In a ball launcher, the next ball waits in a tube just short of two spinning wheels. It must not roll into them by itself, yet a light push from the balls behind must send it on.

- Ball: 40.0 to 40.6 mm, 2.7 g. It rolls along the bottom of the tube, 21.4 mm in radius.
- The tube tilts up to 20° down toward the wheels.
- Seat: inside the tube's top, flat, 22.4 mm from the axis and 6.4 mm wide. It runs from the tube's rear end to 13.5 mm ahead of the tilt axis, then slopes in to the bore within 6 mm.
- Fixing hole in the tube: 2.1 mm, 9 mm ahead of the tilt axis.
- The tube ends at 31.4 mm; the head beyond it is 23.3 mm in radius.
- Press on the ball: about 0.15 N.
- One deflection per ball, up to 40 a minute.
- 10,000 a year.

On a 20° slope the ball pulls with only 0.027 × sin 20° = 0.009 N, so a very soft leaf is enough. Hard stainless strip, 0.1 mm thick and 6 mm wide, gives that in little room, and can be pierced, blanked and bent in one run.

A flat foot of 7 mm carries the rivet hole. From it a 15 mm ramp slopes into the tube at 20°, and its crest stands 5.5 mm off the seat. A passing ball lifts the crest by about 2 mm. Bending over 16 mm, the leaf presses with 3 × 193,000 × 0.0005 × 2 / 16³ = 0.14 N as the ball passes under the crest, where the leaf's slope no longer holds it back. The slope's hold is greatest 5 mm earlier, where a 40 mm ball has lifted the leaf by 1.1 mm and touches it at 13°: 0.14 × 1.1 / 2 × tan 13° = 0.018 N, twice the ball's pull. That keeps a ball at rest, but one that rolls the 28 mm from the tilt axis to the crest gains 0.009 × 28 = 0.25 N mm, and lifting the leaf by 1.7 mm takes only 0.12 × 1.7 / 2 = 0.10 N mm of it. Rubbing must take the other 0.15 N mm. The ball touches the leaf for the last 8.5 mm, under 0.08 N on average, and its top slides twice as far as the ball rolls, so a friction of 0.15 / (0.08 × 2 × 8.5) = 0.11 stops it; dry steel on an ABS ball has about 0.3. The stress is 6 × 0.14 × 16 / (6 × 0.1²) = 224 MPa, low for this steel.

The last 3 mm turn back toward the wall, so the ball leaves over a rounded crest and not over an edge. The burr faces away from the ball.

The part in build123d (millimetres):

```python
"""Ball spring, drawn upside down: its foot lies on Z = 0, and +Z points from the seat into the tube.  X = 0 is 5.5 mm ahead of the tilt axis."""

from build123d import *

LEAF_R = 2
RIVET_HOLE = 2.1
LEAF = (0.1, 6, 7, 15, 3, 20, 45)  # thickness, width, foot, ramp, tail, the two bends

thick, wide, foot, ramp, tail, rise, fall = LEAF
with BuildPart() as leaf:
    with BuildSketch(Plane.XZ):
        with BuildLine():
            first = Line((0, thick / 2), (foot, thick / 2))
            bend = JernArc(first @ 1, first % 1, LEAF_R + thick / 2, rise)
            slope = PolarLine(bend @ 1, ramp, rise)
            crest = JernArc(slope @ 1, slope % 1, LEAF_R + thick / 2, -fall)
            PolarLine(crest @ 1, tail, rise - fall)
        trace(line_width=thick)
    extrude(amount=wide / 2, both=True)
    with Locations((foot / 2, 0)):
        Hole(RIVET_HOLE / 2)

result = leaf.part
```
